When a crawler's raised camera hits a pipe wall, the arm must give way before its gears break. One such part on each side passes the shaft's torque to a lift bar and lets go above a set value.

- Shaft: plain round stainless, 12 mm, ending 26.3 mm from the middle plane. It also needs room for a 1 mm retaining ring outside this part.
- Lift bar: free on the shaft, its outer face at 16.25. It has a 6.06 mm hole, 15 mm from the shaft's axis on the side away from the camera.
- A wall stands at 27.
- Must hold 9 N m and slip at about 10.5 N m, repeatably, and be adjustable at assembly.
- Wet, outdoors. 120 a year.

A shear pin would end the inspection at the first knock. A friction clamp slips and grips again, so I make a slit collar, 8 mm thick, reamed to 12 mm. Bronze on stainless slides without seizing or rusting.

An M5 screw crosses the 1 mm slit, 12 mm from the shaft's axis, with a clearance hole in one ear and thread in the other. Two conical spring washers under its head keep about 1,800 N on it as the surfaces wear. Levering about the thin wall opposite, that becomes 1,800 × 20/8 = 4,500 N on the shaft. Slip at 10.5 N m then means a friction of about 0.2. Friction varies, so the screw is set by the measured slip torque.

An eye 15 mm from the axis holds a pressed 6 mm pin that drives the bar with 10.5/0.015 = 700 N. The outline is milled from bar, and the slit is sawn last so that the bore stays round for reaming.

The part in build123d (millimetres):

```python
"""Lift collar. Its screw draws the slit shut through the spring washers; a blow on the camera turns it on the shaft before the arm's gears are hurt.

The origin is on the shaft's axis at half the collar's thickness, 20.25 from the middle plane; z runs along the shaft, and x toward the camera.
"""

from build123d import *

CLEAR = {2: 2.4, 2.5: 2.9, 3: 3.4, 4: 4.5, 5: 5.5}  # ISO 273 clearance holes
LEAD_IN = 0.4
SLIDE_FIT = 0.02
LIFT_SHAFT_D = 12
COLLAR_T = 8
COLLAR_R = 10
COLLAR_EAR = 18
COLLAR_SLIT = 1
COLLAR_SCREW_Y = 12
DRIVE_PIN, DRIVE_PIN_R, DRIVE_PIN_EYE_R = (6, 12), 15, 6.5
DOWN = (Align.CENTER, Align.CENTER, Align.MAX)


def along_x(x, y, z, way=1, turn=0):
    """A place whose z axis points along +x or -x."""
    return Plane((x, y, z), x_dir=(0, way, 0), z_dir=(way, 0, 0)).location * Rot(0, 0, turn)


def outline(plane, *corners):
    """A polygon; a corner's third number is its chamfer, or, if negative, its radius."""
    points = []
    for before, corner, after in zip(corners[-1:] + corners, corners, corners[1:] + corners[:1]):
        here = Vector(corner[:2])
        if len(corner) > 2 and corner[2] > 0:
            points += [here + (Vector(other[:2]) - here).normalized() * corner[2] for other in (before, after)]
        else:
            points.append(here)
    with BuildSketch(plane, mode=Mode.PRIVATE) as shape:
        with BuildLine():
            Polyline(*points, close=True)
        make_face()
        for u, v, size in (c for c in corners if len(c) > 2 and c[2] < 0):
            fillet(shape.vertices().sort_by_distance((u, v, 0))[0], -size)
    return shape.sketch


def hole(d, depth):
    Cylinder(d / 2, depth, align=DOWN, mode=Mode.SUBTRACT)


def seat(d, depth):
    """A reamed or bored hole with its lead-in."""
    hole(d, depth)
    Cone(d / 2, d / 2 + LEAD_IN, LEAD_IN, align=DOWN, mode=Mode.SUBTRACT)


COLLAR_SCREW_PLACE = along_x(COLLAR_R, COLLAR_SCREW_Y, 0)
slit = True

with BuildPart() as collar:
    extrude(outline(Plane.XY, (COLLAR_R, -COLLAR_R, 1 - COLLAR_R), (COLLAR_R, COLLAR_EAR, -1), (-COLLAR_R, COLLAR_EAR, -1), (-COLLAR_R, DRIVE_PIN_EYE_R, -4.2),
                    (-DRIVE_PIN_R - DRIVE_PIN_EYE_R, DRIVE_PIN_EYE_R, -6), (-DRIVE_PIN_R - DRIVE_PIN_EYE_R, -DRIVE_PIN_EYE_R, -6), (-COLLAR_R / 2, -COLLAR_R, -COLLAR_R)), COLLAR_T / 2, both=True)
    with Locations((0, 0, COLLAR_T / 2), Location((0, 0, -COLLAR_T / 2), (180, 0, 0))):
        seat(LIFT_SHAFT_D, COLLAR_T)
        with Locations((-DRIVE_PIN_R, 0)):
            seat(DRIVE_PIN[0] - SLIDE_FIT, COLLAR_T)
    with Locations(COLLAR_SCREW_PLACE):
        hole(CLEAR[5], COLLAR_R)
        hole(5, 2 * COLLAR_R)
    if slit:
        Box(COLLAR_SLIT, COLLAR_EAR, COLLAR_T, align=(Align.CENTER, Align.MIN, Align.CENTER), mode=Mode.SUBTRACT)

result = collar.part
```
